Needed 1,000 times a year: the driven side of a robot's upper arm, 210 mm between shoulder and elbow axes, which also houses both joints' motors. In mm from the shoulder axis and the arm's mid-plane (z up the arm, y left), the reducers' cases meet it at y 43, the shoulder's with a 56 spigot and twelve M3 threads on a 64 circle, the elbow's with a 49 spigot and ten on a 56 circle; each input shaft runs on its axis in two 8 x 19 x 6 bearings, belt-driven at y 67; the motors, 40 square and up to 92 long, lie across the arm at x 5, z 89.6 and 133.7, on plates 4 thick with M4 screws at x 5 ± 27; and a matching right-hand cheek joins at y −43 by four M4 screws. The shoulder's head, 50 in radius, and the elbow, up to y ±56, turn beside it, the forearm folds against its front, and the shoulder joint sees 57 N m. At each input a circlip holds the bearings; a 12 x 19 x 3 lip seal, pressed in after it, and an O-ring under the reducer's spigot (52 x 1.5 at the shoulder, 45 x 1.5 at the elbow) keep the grease in. A cover closes the belt side with four M3 screws, into posts that end at y 79 (x 43, z 39 and x −30, z 38) and y 73 (x 36 and −25, z 177). A 3 mm gauge pin through the cheek zeroes each joint, at x 0, z 42 and 173.

The motors are longer than one cheek is deep, so the part is a cheek with a box growing inward from it. The motors lie in the box and the belts run outside the cheek. A cored A356 sand casting gives both in one piece, with box walls mostly 4 to 6 mm thick.

A window 44 mm wide lets the motors in from the left. One milled pocket at y 50 seats both plates, so the two belts run in one plane.

Reducer pilots and bearing seats are bored from the same side, which keeps each input shaft in line with its reducer. At the shoulder the cheek is 7 mm thick under the case screws. Twelve of them on a 64 mm circle share 57 N m at 57 / 0.032 / 12 = 150 N each.

The box is waisted in front, to about 36 mm from the arm's centre line, to make room for the folded forearm. Its open right side ends in a flat face with four M4 threads for the other cheek.

The part in build123d (millimetres):

```python
"""Upper arm."""

import math
from collections import namedtuple
from functools import cache
from build123d import *

ARM_LENGTH = 210
DRAFT = 1.2  # on cast and moulded walls
STOCK = 1.5  # on cast faces that are machined
LEAD_IN = 0.4
EDGE_BREAK = 0.4  # on edges that a hand meets
NIP = 0.01  # off the seat of a pressed bearing, N7
PITCH = {2.5: 0.45, 3: 0.5, 4: 0.7, 5: 0.8, 6: 1, 12: 1}
CLEAR = {2.5: 2.9, 3: 3.4, 4: 4.5, 5: 5.5, 6: 6.6, 8: 9}


def polar(radius, angle, centre=(0, 0)):
    return centre[0] + radius * math.cos(math.radians(angle)), centre[1] + radius * math.sin(math.radians(angle))


class Bolts(namedtuple("Bolts", "count m circle start")):
    """A bolt circle."""

    def spots(self, centre=(0, 0)):
        return [polar(self.circle / 2, self.start + 360 * k / self.count, centre) for k in range(self.count)]


Cup = namedtuple("Cup", "size ratio pitch d length out_d flange_d bore case_bolts out_bolts pilot", defaults=(0,))
GEAR_2 = Cup(20, 100, 50, 70, 30, 44, 0, 8, Bolts(12, 3, 64, 12), Bolts(8, 5, 34, 22.5))  # bears a mean torque of 34 N m
GEAR_3 = Cup(17, 100, 43, 62, 26.5, 38, 0, 8, Bolts(10, 3, 56, 22), Bolts(8, 5, 27, 22.5))
SPIGOT_WALL, SPIGOT_LENGTH, SPIGOT_SEAT = 3, 1.8, 2  # on the input faces of J2 and J3
ORing = namedtuple("ORing", "bore cord")
J2_RING = ORing(52, 1.5)
J3_RING = ORing(45, 1.5)
GLAND_WIDTH, GLAND_HEIGHT = {1: 1.4, 1.5: 2}, {1: 0.75, 1.5: 1.15}  # by cord: squeezed by a quarter, three quarters full
Belt = namedtuple("Belt", "pitch width small large teeth")
BELTS = dict(J1=Belt(3, 6, 18, 48, 68), J2=Belt(3, 6, 18, 32, 85), J3=Belt(3, 6, 20, 24, 73), J4=Belt(3, 6, 18, 36, 47), J5=Belt(2, 4, 30, 30, 115))
CORD_DEPTH = {2: 0.25, 3: 0.38}
Gap = namedtuple("Gap", "radius depth mouth tip")
TOOTH_GAP = {2: Gap(0.58, 0.78, 1.55, 0.15), 3: Gap(0.9, 1.17, 2.4, 0.25)}  # 2GT and 3GT grooves, with rounded tips


def centres(belt):
    """The distance between the pulleys at which the belt is taut."""
    free = belt.pitch * (belt.teeth - (belt.small + belt.large) / 2)
    step = belt.pitch * (belt.large - belt.small) / math.pi
    return (free + math.sqrt(free**2 - 2 * step**2)) / 4


def pulley_d(pitch, teeth):
    return round(pitch * teeth / math.pi - 2 * CORD_DEPTH[pitch], 2)


Bearing = namedtuple("Bearing", "bore d width")
BEARING_698 = Bearing(8, 19, 6)
ZERO_PIN = 3
J2_ZERO_R = 42
J3_ZERO_R = 37
ORIGIN = (0, 0)
HEAD_R = 50
J3 = (0, ARM_LENGTH)
ARM_SIDE = [(0, 0, 54), (*J3, 42), (-74, 172, -40), (-53, 46, -15)]
TRAY = [(0, 0, 46), (30, 150, 8), (-20, 150, 8), (-53, 46, -22.5)]
ARM_BOX = [(0, 105, 50), (30, 77, 10), (76.5, 125, -40), (32, 152, 10), (-27, 156, 6), (-24, 72, 10)]  # waisted in front for the folded, rolled forearm
CHEEK_IN, CHEEK_FLOOR, CHEEK_SEAM, CHEEK_OUT, CHEEK_END = 43, 50, 57, 62, 162.5
CHEEK_STEP = [(75, -75, 5), (75, 137, 5), (32, CHEEK_END - 10, 10), (-75, CHEEK_END - 5, 5), (-75, -75, 5)]  # sloped in front for the stroke of the J3 buffer
ARM_COVER_SCREWS = {79: [(43, 39), (-30, 38)], 73: [(36, 177), (-25, 177)]}  # by the height of their posts
ARM_MOTOR_X, BOSS_TOP = 5, CHEEK_OUT + 0.5
J2_MOTOR = (ARM_MOTOR_X, math.sqrt(centres(BELTS["J2"]) ** 2 - ARM_MOTOR_X**2))
J3_MOTOR = (ARM_MOTOR_X, ARM_LENGTH - math.sqrt(centres(BELTS["J3"]) ** 2 - ARM_MOTOR_X**2))
SUPPORT_SCREWS = [(-24, 80), (32, 80), (-24, 149), (32, 149)]  # the side support is located by its two trunnions alone
INPUT_SEAT, INPUT_FLOOR = 49, 61  # between these lie the two bearings of a pulley shaft
CIRCLIP_D = 20
CIRCLIP_GROOVE = 1.1
SPIGOT_FLOOR = CHEEK_IN + SPIGOT_SEAT
PLATE_EAR = 27
AXES = dict(X=Vector(1, 0, 0), Y=Vector(0, 1, 0), Z=Vector(0, 0, 1))
SLOPE = math.tan(math.radians(DRAFT))


def level(axis, at):
    """The plane across an axis; its u and v are the other two axes in their order."""
    return dict(X=Plane.YZ.offset(at), Y=Plane.XZ.offset(-at), Z=Plane.XY.offset(at))[axis]


def sign(way):
    return 1 if way[0] == "+" else -1


def disc(radius, centre=ORIGIN):
    return [(*centre, radius)]


def oblong(u0, u1, v0, v1, r):
    return [(u1 - r, v0 + r, r), (u1 - r, v1 - r, r), (u0 + r, v1 - r, r), (u0 + r, v0 + r, r)]


def grown(circles, by):
    return [(u, v, r + by) for u, v, r in circles]


def swung(circles, angle, centre):
    """An outline or a row of spots, turned about its origin and set down at centre."""
    return [(*polar(math.hypot(u, v), math.degrees(math.atan2(v, u)) + angle, centre), *rest) for u, v, *rest in circles]


def corners(circles):
    """For each circle of an outline: centre, radius, the angle at which the outline meets it, and the angle it turns through."""
    normals = []
    for (u0, v0, r0), (u1, v1, r1) in zip(circles, circles[1:] + circles[:1]):
        normals.append(math.degrees(math.atan2(v1 - v0, u1 - u0) - math.acos((r0 - r1) / math.hypot(u1 - u0, v1 - v0))))
    return [((u, v), r, a, (b - a) % 360 if r > 0 else -((a - b) % 360)) for (u, v, r), a, b in zip(circles, normals[-1:] + normals, normals)]


def outline(circles):
    if len(circles) == 1:
        return Face(Wire.make_circle(circles[0][2], Plane(origin=circles[0][:2])))
    arcs = [[polar(r, start + turn * t, centre) for t in (0, 0.5, 1)] for centre, r, start, turn in corners(circles)]
    edges = []
    for arc, following in zip(arcs, arcs[1:] + arcs[:1]):
        edges += [Edge.make_three_point_arc(*arc), Edge.make_line(arc[2], following[0])]
    return Face(Wire(edges))


def prism(axis, circles, start, end):
    return Solid.extrude(level(axis, start) * outline(circles), AXES[axis] * (end - start))


def drafted(axis, circles, start, end, parting=0, slope=SLOPE):
    """A prism that has its full outline at the parting and tapers away from it."""
    stations = sorted({start, end, min(max(parting, min(start, end)), max(start, end))})
    if len(circles) == 1:
        rim = [(circles[0][2] - slope * abs(h - parting), h) for h in stations]
        return turned(axis, [(0, stations[0]), *rim, (0, stations[-1])], circles[0][:2])
    return Solid.make_loft([(level(axis, h) * outline(grown(circles, -slope * abs(h - parting)))).outer_wire() for h in stations], ruled=True)


def turned(axis, profile, centre=ORIGIN):
    """A profile of (radius, height) revolved about a line along the axis."""
    points = [level(axis, h).from_local_coords((centre[0], centre[1] - r)) for r, h in profile]
    return Solid.revolve(Face(Wire.make_polygon(points)), 360, Axis(level(axis, 0).from_local_coords(centre), AXES[axis]))


def tube(bore, d, start, end, axis="Z", centre=ORIGIN):
    return turned(axis, [(bore / 2, start), (d / 2, start), (d / 2, end), (bore / 2, end)], centre)


def softened(solid, axis, radius, ends=(0, -1)):
    """The solid with the edges of its end faces rounded."""
    faces = solid.faces().sort_by(Axis((0, 0, 0), AXES[axis]))
    return solid.fillet(radius, [edge for end in ends for edge in faces[end].edges()])


Flat = namedtuple("Flat", "name way top floor u0 u1 v0 v1")
Pocket = namedtuple("Pocket", "name way top floor circles rim_only", defaults=(False,))
Bore = namedtuple("Bore", "name way top floor spots d cored mouth", defaults=(0, None))  # one with a mouth is a fit, with a lead-in there
Spigot = namedtuple("Spigot", "name way top floor spot d clear")
Groove = namedtuple("Groove", "name way top floor spot radius width start end")
Gland = namedtuple("Gland", "name way top floor spot d width")  # a ring groove in a face, d across its outer wall
BackFace = namedtuple("BackFace", "name way top floor spots d entry")  # cut by a disc cutter that comes from entry times each spot
Recess = namedtuple("Recess", "name way top floor spots d")  # a groove inside a bore
Break = namedtuple("Break", "name way top floor circles within")  # a chamfer round the face at top, or only within some outlines
Teeth = namedtuple("Teeth", "name way top floor pitch count")
Drill = namedtuple("Drill", "name way top floor spots d")
Ream = namedtuple("Ream", "name way top floor spots d")
Tap = namedtuple("Tap", "name way top floor spots d")


def toothed(pitch, count):
    """The outline of a timing pulley: a tip, a groove and a tip for each gap."""
    gap, rim = TOOTH_GAP[pitch], pulley_d(pitch, count) / 2
    lip = math.degrees(gap.mouth / 2 / (rim - gap.tip))
    form = [(*polar(rim - gap.tip, -lip), gap.tip), (rim - gap.depth + gap.radius, 0, -gap.radius), (*polar(rim - gap.tip, lip), gap.tip)]
    return [circle for k in range(count) for circle in swung(form, 360 * k / count, ORIGIN)]


def hole_depth(cut):
    """How far the drill's full diameter goes past the floor."""
    return {Drill: 0, Ream: 1, Tap: 2.5 * PITCH.get(cut.d, 0)}[type(cut)]


def drill_d(cut):
    return {Drill: cut.d, Ream: round(cut.d - 0.2, 1), Tap: cut.d - PITCH.get(cut.d, 0)}[type(cut)]


def removed(cut):
    """The solids that a machined feature takes away."""
    axis, out, top, floor = cut.way[1], sign(cut.way), cut.top, cut.floor
    if isinstance(cut, Flat):
        rim = Wire.make_polygon([(cut.u0, cut.v0), (cut.u1, cut.v0), (cut.u1, cut.v1), (cut.u0, cut.v1)])
        return [Solid.extrude(level(axis, floor) * Face(rim), AXES[axis] * (top - floor))]
    if isinstance(cut, Pocket):
        return [prism(axis, cut.circles, floor, top)]
    if isinstance(cut, Break):
        end = top + math.copysign(1, floor - top)
        rim = prism(axis, grown(cut.circles, 1), top, end) - drafted(axis, grown(cut.circles, 1 - EDGE_BREAK), top, end, end, 1)
        return [rim & prism(axis, stretch, top - 2, top + 2) for stretch in cut.within] or [rim]
    if isinstance(cut, Teeth):
        return [prism(axis, disc(pulley_d(cut.pitch, cut.count) / 2 + 1), floor, top) - prism(axis, toothed(cut.pitch, cut.count), floor, top)]
    if isinstance(cut, Groove):
        arc = [[polar(cut.radius + side * cut.width / 2, a, cut.spot) for a in (cut.start, (cut.start + cut.end) / 2, cut.end)] for side in (1, -1)]
        tips = [polar(cut.width / 2, a + turn, polar(cut.radius, a, cut.spot)) for a, turn in ((cut.start, -90), (cut.end, 90))]
        rim = Wire([Edge.make_three_point_arc(*p) for p in (arc[0], (arc[0][2], tips[1], arc[1][2]), arc[1][::-1], (arc[1][0], tips[0], arc[0][0]))])
        return [Solid.extrude(level(axis, floor) * Face(rim), AXES[axis] * (top - floor))]
    r = cut.d / 2
    if isinstance(cut, (BackFace, Recess)):
        return [prism(axis, disc(r, spot), floor, top) for spot in cut.spots]
    if isinstance(cut, Gland):
        return [tube(cut.d - 2 * cut.width, cut.d, floor, top, axis, cut.spot)]
    if isinstance(cut, Spigot):
        return [turned(axis, [(r, floor), (cut.clear / 2, floor), (cut.clear / 2, top), (r - LEAD_IN, top), (r, top - out * LEAD_IN)], cut.spot)]
    if isinstance(cut, Bore):
        profile = [(0, floor), (r, floor), (r, top), (0, top)]
        if cut.mouth is not None:
            profile = [(0, floor), (r, floor), (r, cut.mouth - out * LEAD_IN), (r + LEAD_IN, cut.mouth), (0, cut.mouth)]
    else:
        core, end = drill_d(cut) / 2, floor - out * hole_depth(cut)
        step = [(core, end), (core, floor)] if core < r else []
        profile = [(0, end - out * core * math.tan(math.radians(20))), *step, (r, floor), (r, top), (0, top)]
    return [turned(axis, profile, spot) for spot in cut.spots]


def gland(seal, way, face, spot=ORIGIN, gap=0):
    """The groove for an O-ring, whose other face stands off by gap."""
    return Gland("O-ring groove", way, face, face - sign(way) * (GLAND_HEIGHT[seal.cord] - gap), spot, seal.bore + 2 * seal.cord, GLAND_WIDTH[seal.cord])


def edge_break(name, way, face, circles, within=(), behind=False):
    """A face that lies behind looks away from the spindle."""
    return Break(f"edge of {name}", way, face, face + sign(way) * (EDGE_BREAK if behind else -EDGE_BREAK), circles, within)


def machine(cuts):
    for cut in cuts:
        add(removed(cut), mode=Mode.SUBTRACT)


def pair(centre, du, dv):
    return [(centre[0] - du, centre[1] - dv), (centre[0] + du, centre[1] + dv)]


CHEEK_RIM = grown(ARM_SIDE, -3.2)  # inside the cover


@cache
def cheek():
    """The left cheek of the upper arm, with its rim, tray and cover posts; the side support is its mirror image."""
    with BuildPart() as form:
        add(softened(drafted("Y", ARM_SIDE, CHEEK_IN + 0.5, CHEEK_SEAM, CHEEK_SEAM), "Y", EDGE_BREAK, [0]))
        add(drafted("Y", CHEEK_STEP, 30, CHEEK_SEAM, CHEEK_SEAM), mode=Mode.INTERSECT)
        add(drafted("Y", disc(HEAD_R - 2), CHEEK_IN - STOCK, CHEEK_FLOOR, CHEEK_SEAM))
        add(drafted("Y", CHEEK_RIM, CHEEK_SEAM, CHEEK_OUT, CHEEK_SEAM))
        add(softened(drafted("Y", TRAY, CHEEK_FLOOR + STOCK, CHEEK_OUT + 1, CHEEK_OUT + 1, 2 * SLOPE), "Y", 3, [0]), mode=Mode.SUBTRACT)
        for height, spots in ARM_COVER_SCREWS.items():
            add([drafted("Y", disc(4.3, spot), CHEEK_FLOOR if spot[1] < CHEEK_END else CHEEK_SEAM, height + STOCK, CHEEK_FLOOR) for spot in spots])
    return form.part


def cheek_edges(outside, inside):
    """Along the cover's seam, and round the end that faces the elbow."""
    seam = sign(outside) * CHEEK_SEAM
    return [edge_break("the cheek", outside, seam, ARM_SIDE, [grown(CHEEK_STEP, 1)]),
            edge_break("the J3 end", inside, seam, CHEEK_RIM, [oblong(-60, 60, ARM_LENGTH - 30, ARM_LENGTH + 60, 1)])]


def post_cuts(way, posts=ARM_COVER_SCREWS):
    out = sign(way)
    return [cut for height, spots in posts.items() for cut in (
        Bore("cover posts", way, out * (height + STOCK), out * height, spots, 12),
        Tap("cover", way, out * height, out * (height - 7), spots, 3))]


@cache
def upper_arm_form():
    with BuildPart() as form:
        add(cheek())
        add(drafted("Y", ARM_BOX, -CHEEK_IN - STOCK, CHEEK_FLOOR, CHEEK_FLOOR))
        add(drafted("Y", disc(GEAR_3.d / 2 + 0.5, J3), CHEEK_IN - STOCK, CHEEK_SEAM, CHEEK_SEAM))
        add([drafted("Y", disc(15, spot), CHEEK_FLOOR, BOSS_TOP + STOCK, CHEEK_FLOOR) for spot in (ORIGIN, J3)])
    return form.part


@cache
def upper_arm_core():
    with BuildPart() as core:
        add(prism("Y", oblong(ARM_MOTOR_X - 22, ARM_MOTOR_X + 22, 67, 156, 6), -CHEEK_SEAM, CHEEK_SEAM))
        add(softened(prism("Y", grown(ARM_BOX, -5.5)[:3] + [(30, 152, 5), (-22, 152, 5)] + grown(ARM_BOX, -5.5)[5:], -28, 36), "Y", 4))
    return core.part


UPPER_ARM_CUTS = [  # seats and holes
    Flat("joint face", "-Y", -CHEEK_IN - STOCK, -CHEEK_IN, -36, 44, 53, 165),
    edge_break("the joint face", "-Y", -CHEEK_IN, grown(ARM_BOX, -SLOPE * (CHEEK_FLOOR + CHEEK_IN))),
    Tap("side support", "-Y", -CHEEK_IN, -CHEEK_IN + 10, SUPPORT_SCREWS, 4),
    Bore("face for the J2 reducer", "-Y", CHEEK_IN - STOCK, CHEEK_IN, [ORIGIN], 2 * HEAD_R - 2),
    Bore("face for the J3 reducer", "-Y", CHEEK_IN - STOCK, CHEEK_IN, [J3], GEAR_3.d + 4),
    *[Bore("reducer pilot", "-Y", CHEEK_IN, SPIGOT_FLOOR, [spot], gear.pitch + 2 * SPIGOT_WALL, 0, CHEEK_IN) for gear, spot in ((GEAR_2, ORIGIN), (GEAR_3, J3))],
    *[gland(seal, "-Y", SPIGOT_FLOOR, spot, SPIGOT_SEAT - SPIGOT_LENGTH) for seal, spot in ((J2_RING, ORIGIN), (J3_RING, J3))],
    Bore("shaft ways", "-Y", SPIGOT_FLOOR, BOSS_TOP + 0.5, [ORIGIN, J3], BEARING_698.d - 3),
    Bore("seats of bearings and seal", "-Y", SPIGOT_FLOOR, INPUT_FLOOR, [ORIGIN, J3], BEARING_698.d - NIP, 15, SPIGOT_FLOOR),
    Recess("circlip grooves", "-Y", INPUT_SEAT - CIRCLIP_GROOVE, INPUT_SEAT, [ORIGIN, J3], CIRCLIP_D),
    *post_cuts("+Y"),
    *cheek_edges("+Y", "-Y"),
    Bore("bearing bosses", "+Y", BOSS_TOP + STOCK, BOSS_TOP, [ORIGIN, J3], 34),
    Pocket("seat of the motor plates", "+Y", CHEEK_OUT, CHEEK_FLOOR, oblong(ARM_MOTOR_X - 33, ARM_MOTOR_X + 33, 66, 157, 6.5)),
    Tap("motor plates", "+Y", CHEEK_FLOOR, CHEEK_FLOOR - 8, pair(J2_MOTOR, PLATE_EAR, 0) + pair(J3_MOTOR, PLATE_EAR, 0), 4),
    Bore("seats of the J2 screws", "+Y", CHEEK_FLOOR + 3, CHEEK_FLOOR, GEAR_2.case_bolts.spots(), 8),
    Drill("J2 screws", "+Y", CHEEK_FLOOR, CHEEK_IN - 1, GEAR_2.case_bolts.spots(), CLEAR[3]),
    Bore("seats of the J3 screws", "+Y", CHEEK_OUT + 1, CHEEK_SEAM, GEAR_3.case_bolts.spots(J3), 8),
    Drill("J3 screws", "+Y", CHEEK_SEAM, CHEEK_IN - 1, GEAR_3.case_bolts.spots(J3), CLEAR[3]),
    Bore("spot face for the J2 zero hole", "+Y", CHEEK_FLOOR + 4, CHEEK_FLOOR, [(0, J2_ZERO_R)], 6),
    Ream("J2 zero hole", "+Y", CHEEK_FLOOR, CHEEK_IN - 1, [(0, J2_ZERO_R)], ZERO_PIN),
    Ream("J3 zero hole", "+Y", CHEEK_OUT, CHEEK_SEAM - 1, [(0, ARM_LENGTH - J3_ZERO_R)], ZERO_PIN),
]

with BuildPart() as arm:
    add(upper_arm_form())
    add(upper_arm_core(), mode=Mode.SUBTRACT)
    machine(UPPER_ARM_CUTS)

result = arm.part
```
